A toy unicorn's mane should glow in five soft locks along the back of its head, and this is the left half, 150,000 a year. From the centre of the skull, a ball of 47 mm radius with a 2.5 mm wall that is cut open 0.15 mm outside the locks, five small lights shine outward in the middle plane at 73, 48, 23, -1 and -22 degrees above the backward direction; 3 mm pegs cross that plane 36 mm out, at 60.5 and -12 degrees, and the head's posts leave 2.7 mm on this side of it. The right half meets it in the same plane with a step 1.6 mm deep inside its 2.2 mm wall, and a child's pull loads this half with 45 N.

Light has to get in from the skull and spread, and the piece must stay on without visible screws. Tinted clear ABS, moulded, glows and is tough enough for a baby's toy.

The locks are half balls of 13 to 19 mm radius that run into each other, one over each light. They open straight from the mould at the middle plane. The wall is 2.2 mm, and inside 41 mm radius the shell is open, so nothing shades the lights.

Two thin webs run inward and end in eyes on the pegs. Each eye is 2.7 mm thick and fills the space up to the head's post, so closing the head traps the mane. With 45 N shared by two eyes, their 1.4 x 2.7 mm necks see about 6 MPa. A pull on the top or bottom lock falls nearly all on the eye beside it, which makes about 12 MPa of plain tension; ABS yields near 40. Each neck runs 2 mm into its web and is as wide as the web's thin edge at the middle plane. A neck of 1.6 mm would be 0.07 mm wider on each side than the web above it, and would hook on the mould's core.

A lip of half the wall stands 1.5 mm past the seam into the other half's step. It keeps the halves in line and covers the slit, through which bare light would show.

The part in CadQuery (millimetres):

```python
"""Left mane, from the centre of the skull: x points backward, y up and z to the animal's left."""

import math
import cadquery as cq

RIB = 1.4
RIB_DRAFT = 0.6
LIP_H, LIP_PLAY = 1.5, 0.1  # the stepped lap inside each seam
SKULL_R = 47
POST_MEET = 2.7
MANE = [(73, 17), (48, 19), (23, 19), (-1, 17), (-22, 13)]  # angle and radius of each lock
MANE_R, MANE_WALL, MANE_ROOT_R, MANE_RIBS, MANE_PEG_R, MANE_PEG_D = 49, 2.2, 41, (60.5, -12), 36, 3


def sin(degrees):
    return math.sin(math.radians(degrees))


def cos(degrees):
    return math.cos(math.radians(degrees))


def tan(degrees):
    return math.tan(math.radians(degrees))


def polar(radius, angle):
    return radius * cos(angle), radius * sin(angle)


def half_ball(radius, at=(0, 0), foot=0.0):
    """The upper half of a ball, or of the room in one, which reaches foot past the seam."""
    return (
        cq.Workplane("XY")
        .sphere(radius, angle1=-math.degrees(math.asin(foot / radius)), angle2=90)
        .rotate((0, 0, 0), (0, 0, 1), 100)
        .translate((*at, 0))
    )


MANE_PEGS = [polar(MANE_PEG_R, angle) for angle in MANE_RIBS]
MANE_LOCKS = [(*polar(MANE_R, angle), r) for angle, r in MANE]


def locks(balls, wall=0.0):
    """A row of half balls (x, y, radius) that run into each other; with wall, the room in them or round them."""
    row = cq.Workplane("XY")
    for x, y, r in balls:
        row = row.union(half_ball(r - wall, (x, y), 0.5 * bool(wall)))
    return row


def locks_plan(balls, inset):
    """The outline of the locks at the seam, inset and extruded down to the depth of the lip."""
    row = cq.Workplane("XY")
    for x, y, r in balls:
        row = row.union(cq.Workplane("XY").center(x, y).circle(r - inset).extrude(-LIP_H))
    return row


def web(angle):
    """A drafted rib across the mane, RIB thick at the seam and thicker toward the top."""
    height = 25
    top = RIB / 2 + height * tan(RIB_DRAFT)
    return (
        cq.Workplane("YZ", origin=(30, 0, 0))
        .polyline([(-RIB / 2, 0), (RIB / 2, 0), (top, height), (-top, height)])
        .close()
        .extrude(50)
        .rotate((0, 0, 0), (0, 0, 1), angle)
    )


room = locks(MANE_LOCKS, MANE_WALL)
for angle in MANE_RIBS:
    room = room.cut(web(angle))

root = cq.Workplane(
    obj=cq.Solid.makeCone(MANE_ROOT_R, MANE_ROOT_R + 26 * tan(RIB_DRAFT), 26, cq.Vector(0, 0, -1), cq.Vector(0, 0, 1))
)
mane = locks(MANE_LOCKS).cut(room).cut(root)  # the light enters here

# each web ends in an eye on a peg of the head
for angle in MANE_RIBS:
    mane = mane.union(
        cq.Workplane("XY")
        .box(MANE_ROOT_R + 2 - MANE_PEG_R, RIB, POST_MEET, centered=(False, True, False))
        .translate((MANE_PEG_R, 0, 0))
        .rotate((0, 0, 0), (0, 0, 1), angle)
    )  # no wider than the web, so that the core draws
mane = mane.union(cq.Workplane("XY").pushPoints(MANE_PEGS).circle((MANE_PEG_D + 3.4) / 2).extrude(POST_MEET))
mane = mane.cut(
    cq.Workplane("XY", origin=(0, 0, -1)).pushPoints(MANE_PEGS).circle((MANE_PEG_D + 0.1) / 2).extrude(POST_MEET + 2)
)

# the inner half of the wall, which stands on past the seam
lip = (
    locks_plan(MANE_LOCKS, (MANE_WALL + LIP_PLAY) / 2)
    .cut(locks_plan(MANE_LOCKS, MANE_WALL - 0.05))
    .cut(cq.Workplane("XY", origin=(0, 0, -3)).circle(SKULL_R - 2).extrude(4))
)

result = mane.union(lip)
```
